Two of these, one turned half a turn about the leg's centreline, join to form the ridge that sets the fold of a toy car's body. The builder must be able to join them with a screwdriver. We need 200,000 a year.

Measure from the hinge axis in the car's mid-plane. The leg rides on a turning hexagonal shaft, 3.46 mm over its corners, in the space between 24.2 and 27.1 mm from the mid-plane. A 3 mm pin, parallel to the shaft at 36 mm radius, must lock a frame at 31, 44 or 57° from the leg. The frame's fork there is 5.5 mm wide, centred on the mid-plane. The frames' tails come within 6.5 mm of the leg's centreline.

A hand may press on the ridge with 50 N, which puts 63 N on each pin.

One shape for both halves saves a mould, so the joint has to work with a copy of itself. I let the sector's 1.6 mm web run 24.5° past the leg, where it laps the other half's web on the mid-plane. Each half has one screw ring and one screw boss, 16° to either side of the leg, so two screws clamp the lap from opposite sides.

The part is injection moulded in ABS. The sector is thin, with a 5 mm wide rim at 41 mm radius and 6 mm bosses round the pin holes. Those bosses are 5 mm long. The holes are hexagonal, with a flat facing the load, so the round pin bears on a strip only 0.19 mm wide: 63 / (0.19 × 5) = 66 MPa on average and 84 MPa along its middle. ABS begins to yield under such a line at about 1.8 × 45 = 81 MPa, so a full press may leave a faint groove in the flat, but the pin does not sink in.

The leg is 2.6 mm thick and 6.5 mm wide, as the draft narrows it from 7.4 mm at the mid-plane, and clears the frames' tails by 3.3 mm. Its eye has a 3.7 mm bore and rides on the shaft's corners with 0.24 mm of play.

The part in CadQuery (millimetres):

```python
"""Yoke half."""

import math
import cadquery as cq

LOCK_R = 36
LOCK_HOLES = (31, 44, 57)  # degrees from the yoke: the three chassis settings
DRAFT = 1
SEAT_DRAFT = 0.6
LEAN, SEAT_LEAN = (math.tan(math.radians(angle)) for angle in (DRAFT, SEAT_DRAFT))
LEAD_IN = 0.3
SCREW_PILOT, SCREW_CLEAR, SCREW_HEAD_ROOM, BOSS_D = 2.4, 3.2, 6.2, 6  # pilot and clearance for 3 mm tapping screws
YOKE_HALF, LEG_T, LEG_W = 26.9, 2.6, 7.4
LEG_EYE_R, LEG_BORE = 4.3, 3.7
BAR_IN_R, BAR_OUT_R, BAR_CHAMFER, RIDGE_R, RIDGE_T = 25.9, 29.2, 1.5, 37.5, 2.2
SECTOR_IN_R, SECTOR_OUT_R, SECTOR_END, SECTOR_HALF, SECTOR_RIM = 32, 41, 68, 2.5, 1.5
SECTOR_WEB, SECTOR_BACK, LAP_ANGLE, LAP_PLAY = 1.6, 0.6, 24.5, 0.4  # the two halves lap each other
LOCK_HOLE, LOCK_BOSS_D, YOKE_SCREW_ANGLE, YOKE_SCREW_R, YOKE_RING_D, YOKE_BOSS_H = 3.1, 6, 16, 34.5, 8.2, 6.5


def polar(r, degrees):
    return (r * math.cos(math.radians(degrees)), r * math.sin(math.radians(degrees)))


def both_sides(half):
    """An outline that is symmetric about x, from its far half."""
    return [*half, *((x, -y) for x, y in reversed(half))]


def sector(inner, outer, start, end):
    middle = (start + end) / 2
    return (
        cq.Workplane("XY")
        .moveTo(*polar(inner, start))
        .lineTo(*polar(outer, start))
        .threePointArc(polar(outer, middle), polar(outer, end))
        .lineTo(*polar(inner, end))
        .threePointArc(polar(inner, middle), polar(inner, start))
        .close()
    )


def blade(side, thick):
    """A side outline (x, z) carried across y: so thick at the height 0, and drafted away from there."""
    start, end = -1, max(z for _, z in side) + 1
    half = [thick / 2 - z * LEAN for z in (start, end)]
    taper = (
        cq.Workplane("YZ")
        .polyline([(-half[0], start), (half[0], start), (half[1], end), (-half[1], end)])
        .close()
        .extrude(max(x for x, _ in side) + 1, both=True)
    )
    return cq.Workplane("XZ").polyline(side).close().extrude(thick, both=True).intersect(taper)


def cone(start_r, end_r, start, end):
    """A cone about z, from the height start to the height end."""
    way = math.copysign(1, end - start)
    return cq.Workplane(
        obj=cq.Solid.makeCone(start_r, end_r, abs(end - start), cq.Vector(0, 0, start), cq.Vector(0, 0, way))
    )


def post(d, start, end):
    """A round boss, d across at the height start, drafted toward the height end."""
    return cone(d / 2, d / 2 - abs(end - start) * LEAN, start, end)


def mouth_cone(wide, narrow, mouth, way):
    """A 45 degree lead-in, from the radius wide at the mouth to the radius narrow."""
    return cone(wide, narrow, mouth, mouth + way * (wide - narrow))


def pilot(d, mouth, end):
    """A drafted hole for a tapping screw, d across half-way down."""
    lean = (end - mouth) * SEAT_LEAN / 2
    wide, narrow = d / 2 + lean, d / 2 - lean
    return cone(wide, narrow, mouth, end).union(mouth_cone(wide + LEAD_IN, narrow - 0.1, mouth, 1))


inside, sag, web_r = YOKE_HALF - LEG_T, YOKE_HALF * LEAN, SECTOR_OUT_R - SECTOR_RIM

# Sector: a web that laps the other half's, under a rim
root = both_sides([(BAR_IN_R, LEG_W / 2), polar(SECTOR_IN_R, LAP_ANGLE), polar(LOCK_R, LAP_ANGLE / 2)])
lock_bosses = (
    cq.Workplane("XY")
    .pushPoints([polar(LOCK_R, angle) for angle in LOCK_HOLES])
    .circle(LOCK_BOSS_D / 2)
    .extrude(SECTOR_HALF, both=True)
)
yoke = (
    sector(SECTOR_IN_R, web_r - LAP_PLAY, -LAP_ANGLE, SECTOR_END)
    .extrude(SECTOR_WEB)
    .union(sector(SECTOR_IN_R, SECTOR_OUT_R, LAP_PLAY, SECTOR_END).extrude(SECTOR_WEB))
    .union(cq.Workplane("XY").polyline(root).close().extrude(SECTOR_WEB))
    .union(sector(SECTOR_IN_R, SECTOR_OUT_R, LAP_ANGLE + LAP_PLAY, SECTOR_END).extrude(-SECTOR_BACK))
    .union(sector(web_r, SECTOR_OUT_R, LAP_PLAY, SECTOR_END).extrude(SECTOR_HALF, both=True))
    .union(sector(SECTOR_IN_R, SECTOR_OUT_R, SECTOR_END - 2.5, SECTOR_END).extrude(SECTOR_HALF, both=True))
    .union(lock_bosses)
)
lock_hole = (
    cq.Workplane("XY")
    .polygon(6, LOCK_HOLE / math.cos(math.radians(30)))
    .extrude(SECTOR_HALF, both=True)
    .union(mouth_cone(LOCK_HOLE / 2 + 1.4 * LEAD_IN, LOCK_HOLE / 2 - 0.1, SECTOR_HALF, -1))
    .translate((LOCK_R, 0, 0))
)
for angle in LOCK_HOLES:
    yoke = yoke.cut(lock_hole.rotate((0, 0, 0), (0, 0, 1), angle))

# Leg, cross bar and ridge
bar_in, bar_out = BAR_IN_R - sag, BAR_OUT_R - sag
leg = [
    (0, inside),
    (bar_in - BAR_CHAMFER, inside),
    (bar_in, inside - BAR_CHAMFER),
    (BAR_IN_R, 0),
    (BAR_OUT_R, 0),
    (bar_out, YOKE_HALF - BAR_CHAMFER),
    (bar_out - BAR_CHAMFER, YOKE_HALF),
    (0, YOKE_HALF),
]
ridge = [(BAR_OUT_R - 1, 0), (RIDGE_R, 0), (RIDGE_R, SECTOR_WEB), (bar_out - 0.5, inside)]
yoke = (
    yoke.union(blade(leg, LEG_W))
    .union(blade(ridge, RIDGE_T))
    .union(post(2 * LEG_EYE_R, inside, YOKE_HALF))
    .cut(cq.Workplane("XY", origin=(0, 0, inside)).circle(LEG_BORE / 2).extrude(LEG_T))
    .cut(mouth_cone(LEG_BORE / 2 + LEAD_IN, LEG_BORE / 2 - 0.1, inside, 1))
)

# One screw goes through, the other half's screw goes in
x, y = polar(YOKE_SCREW_R, YOKE_SCREW_ANGLE)
yoke = (
    yoke.union(cq.Workplane("XY", origin=(x, y, 0)).circle(YOKE_RING_D / 2).extrude(SECTOR_HALF))
    .cut(cq.Workplane("XY", origin=(x, y, SECTOR_WEB)).circle(SCREW_HEAD_ROOM / 2).extrude(SECTOR_HALF))
    .cut(cq.Workplane("XY", origin=(x, y, 0)).circle(SCREW_CLEAR / 2).extrude(SECTOR_HALF, both=True))
    .union(post(BOSS_D, SECTOR_WEB, YOKE_BOSS_H).translate((x, -y, 0)))
    .cut(pilot(SCREW_PILOT, 0, YOKE_BOSS_H).translate((x, -y, 0)))
)

result = yoke
```
